- Carries a small motor below and a gear train above, inside a tool changer.
- Datum: the crank gear's axis at (0, 0), and the plate's upper face, which meets the housing.
- Housing pocket: x from -14.2 to 26, 43 mm wide, corners R4. M3 threads above at (-8, ±18.5) and (22, ±18.5).
- Crank gear: turns on a fixed 3 mm pin at (0, 0).
- Two gear shafts at (14.13, ±6.6), in sintered bushes 5 mm outside and 3 mm long.
- Motor at (6.45, 4.38): can 32 mm, boss 6.5 mm across and 2 mm high, two M2.5 threads 17 mm apart.
- A gear bridge stands on it at (-11, ±12), on two 4.57 mm spigots 1.5 mm long, with M3 threads inside.
- A clutch 14 mm across turns 0.3 mm above the plate at (14.13, -6.6).
- Tooth forces up to 340 N. 400 a year.

Gear centres decide this part. Pin, bushes, motor boss and bridge spigots all take their position from holes in one plate, so these are reamed or bored in one set-up. It is milled from aluminium 6061, which is light and needs no coating inside the closed housing.

A thickness of 4 mm holds the 3 mm bushes fully and gives the gear pin a 4 mm press length in a 2.98 mm hole. The outline leaves 0.2 mm to the pocket all round.

The motor's boss sits in a 6.55 mm hole. Its countersunk screws lie 0.5 mm below the upper face, because the clutch's edge passes over one of them.

The spigot seats are 4.6 mm wide and 1.8 mm deep, so the bridge rests on the plate's face and not on the spigots' ends. M3 clearance holes are 3.4 mm.

CAD program (CadQuery, mm):

```python
"""Motor plate. Here the crank gear's axis lies at (-52, 0) and the plate's upper face at Z = 24."""

from math import asin, cos, degrees, radians, sin
import cadquery as cq


def polar(radius, angle, centre=(0, 0)):
    return centre[0] + radius * cos(radians(angle)), centre[1] + radius * sin(radians(angle))


def both_sides(*points):
    return [(x, side * y) for x, y in points for side in (-1, 1)]


BAY_END, BAY_FRONT, BAY_W, BAY_R = -66.2, -26, 43, 4  # motor bay
PIN_FIT, RUN = 0.02, 0.05  # on the diameter: grip or play of a pin or bush, running play
M25_CLEAR = 2.9
M3_CLEAR = 3.4
SUNK_HEAD = 5.6
MODULE = 0.4
MOTOR_TEETH, PINION_TEETH, WHEEL_TEETH, CRANK_TEETH = 13, 12, 54, 66
STAGE, LAST_STAGE = MODULE * (PINION_TEETH + WHEEL_TEETH) / 2, MODULE * (PINION_TEETH + CRANK_TEETH) / 2
SPREAD, MOTOR_WAY = degrees(asin(STAGE / 2 / LAST_STAGE)), 125
CRANK_AT = (-52, 0)
FIRST_AT, SECOND_AT = polar(LAST_STAGE, -SPREAD, CRANK_AT), polar(LAST_STAGE, SPREAD, CRANK_AT)
MOTOR_AT = polar(MODULE * (MOTOR_TEETH + WHEEL_TEETH) / 2, MOTOR_WAY, FIRST_AT)
SHAFTS = [FIRST_AT, SECOND_AT]
PIN_D = 3
BEARING_D = 5
MOTOR_Z = 20
PLATE_T = 4
PLATE_Z = MOTOR_Z + PLATE_T
MOTOR_BOSS = 6.5
MOTOR_PITCH, MOTOR_SINK = 17, 0.5
MOTOR_SCREWS = [polar(MOTOR_PITCH / 2, a, MOTOR_AT) for a in (90, 270)]
PLATE_PLAY = 0.2
PLATE_END = BAY_END + PLATE_PLAY
PLATE_SCREWS, BRIDGE_SCREWS = both_sides((-30, 18.5), (-60, 18.5)), both_sides((-63, 12))
SPIGOT_D = 4.6
SPIGOT_SEAT = 1.8


plate = (
    cq.Workplane("XY", origin=(PLATE_END, 0, MOTOR_Z))
    .box(
        BAY_FRONT - PLATE_PLAY - PLATE_END,
        BAY_W - 2 * PLATE_PLAY,
        PLATE_T,
        centered=(False, True, False),
    )
    .edges("|Z")
    .fillet(BAY_R)
    .faces(">Z")
    .workplane(origin=(0, 0, PLATE_Z))
    .pushPoints([CRANK_AT])
    .hole(PIN_D - PIN_FIT)
    .pushPoints(SHAFTS)
    .hole(BEARING_D)
    .pushPoints([MOTOR_AT])
    .hole(MOTOR_BOSS + RUN)
    .pushPoints(PLATE_SCREWS)
    .hole(M3_CLEAR)
    .pushPoints(BRIDGE_SCREWS)
    .cboreHole(M3_CLEAR, SPIGOT_D, SPIGOT_SEAT)
    .pushPoints(MOTOR_SCREWS)
    .cskHole(M25_CLEAR, SUNK_HEAD + 2 * MOTOR_SINK, 90)
)

result = plate
```
